The girders of a travelling bridge hang from trolleys. This part stands on a girder and gives the trolley something to hold; 120 are needed a year.

Take the girder's top face as datum. It is 100 wide, with a 28 mm groove opening along its middle. In the groove lies a steel block with two M12 threads, 38 mm to each side of the hanging point along the girder. The trolley's pin is 12 mm in diameter, 28 above the face, with its axis along the girder. It sits in a fork with a 20 mm gap, which reaches down to 12 above the face and has 17 of room over the pin. Beyond the fork, the pin's nut and washer come down to 18 above the face.

The pull is 3.4 kN upward, and the trolley rocks slightly as it rolls. The girder is raised on a lift and this part is guided up into the fork by hand, so it should find its way in.

Everything has to fit under a low pin, so the part is a flat base with an upright eye, milled in one piece from S235 plate and zinc-plated.

The base is 110 x 60 and 7 thick, 5 mm under the fork. An M12 bolt head on it ends at 14.5 mm, clear of the pin's washer at 18. The pull bends the base between eye and bolts: 1700 N x 28 mm over 490 mm³ is 97 MPa, well under the 215 at which S235 yields in plate over 40 mm thick, which the part's height of 42 needs.

The eye is 19.8 thick, so it has 0.1 mm on each side in the fork and the girder can't wander along the pin. Its top ends 14 above the pin, 3 short of the fork's roof, and 2.5 mm chamfers lead it in.

Because the joint rocks under load, the hole is reamed to 14 for a pressed composite bush with a 12 mm bore, which needs no grease.

CAD program (CadQuery, mm):

```python
"""Girder lug."""

import cadquery as cq

CLEAR = {4: 4.5, 5: 5.5, 6: 6.6, 8: 9, 10: 11, 12: 13.5, 20: 22}
LEAD_IN = 0.5  # chamfer at the mouth of a reamed hole
GROOVE_BLOCK_L = 110
BLOCK_BOLT = 38
RUNWAY_Z = 3390
GIRDER_Z = 3100
GIRDER_H = 220
PIN_DROP = 42
LUG_T, LUG_R, LUG_CHAMFER, GIRDER_LUG_BASE = 19.8, 14, 2.5, 7
LUG_BUSH_D = 14
GIRDER_LUG_PIN = RUNWAY_Z - PIN_DROP - GIRDER_Z - GIRDER_H
SIDES = (-1, 1)


def lug(length, width, base, pin):
    """A base with an upright eye, whose pin lies along y."""
    foot = cq.Workplane("XY").rect(width, length).extrude(base).edges("|Z").fillet(3)
    eye = (
        cq.Workplane("XY")
        .box(2 * LUG_R, LUG_T, pin + LUG_R, centered=(True, True, False))
        .edges("|X")
        .edges(">Z")
        .chamfer(LUG_CHAMFER)  # leads it into the trolley's fork
        .faces(">Y")
        .workplane(origin=(0, 0, pin))
        .cskHole(LUG_BUSH_D, LUG_BUSH_D + 2 * LEAD_IN, 90)
    )
    return foot.union(eye)


result = (
    lug(GROOVE_BLOCK_L, 60, GIRDER_LUG_BASE, GIRDER_LUG_PIN)
    .faces("<Z")
    .workplane(origin=(0, 0, 0))
    .pushPoints([(0, s * BLOCK_BOLT) for s in SIDES])
    .hole(CLEAR[12], GIRDER_LUG_BASE)
)
```
